Four posts hang a drone's battery tray and two carrying rails under its hub. One design must serve at all four corners, turned half round on the other side.

Datum: the rail's axis at the post's middle. x is outboard, y along the rail, z up.
- The rail is a ground 10 mm carbon tube. It must not slide, and must not be drilled.
- The hub plate's underside is at z = 118, with M3 screws coming down at x = 8, y = ±10.
- The tray's underside is at z = 9 and its edge at x = -2. One M3 screw comes down at x = -9.5, at y = 4 on one side of the craft and y = -4 on the other.
- Above the tray, batteries slide past inboard of its edge.
- Rear posts also take M3 screws along y, at x = 8, z = 54 and 74.
- A hard landing pulls 370 N down on the rail.
- 600 a year.

The rail has to be gripped without a hole, and the batteries need the space inboard. So the post is a 6 mm web standing outboard of the rail, with a split clamp at its foot. It is milled from 6061-T6.

The clamp has a 10.1 mm bore and a 2.5 mm slit. Both screw places in its ear, at y = ±4, are tapped above the slit and clear below it. One takes the tray's screw from above and the other the pinch screw from below, and they swap when the post is turned round.

The web is 16 mm wide and flares to 32 mm at the top, round the two threads for the hub. A slot, 22 × 8 mm, lightens the flare.

The web's middle is 8 mm outboard of the rail, so 370 N also bends it. At the slot's lower end, pull and bending add up to about 55 MPa, far below the alloy's yield.

CAD program (FreeCAD, mm):

```python
"""Bay post."""

import math
import FreeCAD as App
import Part
from FreeCAD import Vector


def sin(degrees):
    return math.sin(math.radians(degrees))


def tan(degrees):
    return math.tan(math.radians(degrees))


PITCH = {2.5: 0.45, 3: 0.5, 4: 0.7, 5: 0.8, 8: 1.25}  # ISO metric coarse
CLEAR = {2.2: 2.6, 2.5: 2.9, 3: 3.4, 4: 4.5, 5: 5.5}
LEAD_IN = 0.4
SIDES = (1, -1)
HUB_Z = 604
RAIL_Z = 486
POST_IN = 5
POST_OUT = 11
POST_W = 16
POST_SCREW_Y = 10
EAR_L, EAR_SCREW, POST_SLIT, POST_EAR_Y, POST_UNDER = 14, 9.5, 2.5, 4, 8
RAIL_SEAT = 10.1
TRAY_Z = 495
GATE_Z = 550
FITTING_HOLE = 10
Y = Vector(0, 1, 0)
Z = Vector(0, 0, 1)
DOWN = Vector(0, 0, -1)


def outline(x, *corners):
    """A face at x through corners (y, z), or (y, z, radius) where one is rounded."""
    points, runs = [Vector(x, c[0], c[1]) for c in corners], []
    for k, (corner, p) in enumerate(zip(corners, points)):
        if len(corner) == 2:
            runs.append([p])
            continue
        back = (points[k - 1] - p).normalize()
        on = (points[(k + 1) % len(points)] - p).normalize()
        half, radius = math.degrees(back.getAngle(on)) / 2, corner[2]
        runs.append([
            p + back * (radius / tan(half)),
            p + (back + on).normalize() * (radius / sin(half) - radius),
            p + on * (radius / tan(half)),
        ])
    edges = []
    for run, following in zip(runs, runs[1:] + runs[:1]):
        if len(run) == 3:
            edges.append(Part.Arc(*run).toShape())
        edges.append(Part.makeLine(run[-1], following[0]))
    return Part.Face(Part.Wire(edges))


def slot(x, z, length, width):
    """An upright slot face at x, centred on z."""
    r, straight = width / 2, (length - width) / 2
    low, high = z - straight, z + straight
    return Part.Face(Part.Wire([
        Part.makeLine(Vector(x, r, low), Vector(x, r, high)),
        Part.Arc(Vector(x, r, high), Vector(x, 0, high + r), Vector(x, -r, high)).toShape(),
        Part.makeLine(Vector(x, -r, high), Vector(x, -r, low)),
        Part.Arc(Vector(x, -r, low), Vector(x, 0, low - r), Vector(x, r, low)).toShape(),
    ]))


def block(xs, ys, zs):
    spans = (xs, ys, zs)
    return Part.makeBox(*(b - a for a, b in spans), Vector(*(a for a, b in spans)))


def across(width):
    return -width / 2, width / 2


def hole(part, at, way, d, depth):
    return part.cut(Part.makeCylinder(d / 2, depth, Vector(*at), way))


def taper(part, at, way, d, end_d, length):
    return part.cut(Part.makeCone(d / 2, end_d / 2, length, Vector(*at), way))


def mouth(part, at, way, d, size=LEAD_IN):
    """A 90 degree countersink on a hole of that diameter."""
    return taper(part, at, way, d + 2 * size, d, size)


def blind_thread(part, at, way, d, depth):
    """A tapped hole; the tap drill goes three pitches deeper."""
    core, drilled = d - PITCH[d], depth + 3 * PITCH[d]
    part = hole(part, at, way, d, depth)
    part = hole(part, at, way, core, drilled)
    return taper(part, Vector(*at) + way * drilled, way, core, 0, 0.3 * core)


def make_bay_post():
    """The rail runs along y through the origin; x is outward."""
    top, seat, under, half = HUB_Z - RAIL_Z, TRAY_Z - RAIL_Z, -POST_UNDER, POST_W / 2
    flare = POST_SCREW_Y + 6
    thickness = Vector(POST_OUT - POST_IN, 0, 0)
    post = outline(
        POST_IN,
        (-half, under), (half, under), (half, top - 34, 20), (flare, top - 12, 6),
        (flare, top), (-flare, top), (-flare, top - 12, 6), (-half, top - 34, 20),
    ).extrude(thickness)
    post = post.cut(slot(POST_IN, top - 24, 22, 8).extrude(thickness))
    post = post.fuse(block((-EAR_L, POST_IN), across(POST_W), (under, seat))).removeSplitter()
    post = hole(post, (0, -half, 0), Y, RAIL_SEAT, POST_W)
    post = post.cut(block((-EAR_L, 0), across(POST_W), across(POST_SLIT)))
    middle = (POST_IN + POST_OUT) / 2
    for s in SIDES:  # one thread takes the tray's screw from above, the other the pinch screw from below
        post = mouth(post, (0, s * half, 0), Y * -s, RAIL_SEAT)
        post = hole(post, (-EAR_SCREW, s * POST_EAR_Y, 0), Z, 3, seat)
        post = hole(post, (-EAR_SCREW, s * POST_EAR_Y, 0), DOWN, CLEAR[3], -under)
        post = blind_thread(post, (middle, s * POST_SCREW_Y, top), DOWN, 3, 6.5)
        post = hole(post, (middle, -half, GATE_Z - RAIL_Z + s * FITTING_HOLE), Y, 3, POST_W)  # for the rear posts' screws along y
    return post.removeSplitter()


result = make_bay_post()
Part.show(result)
```
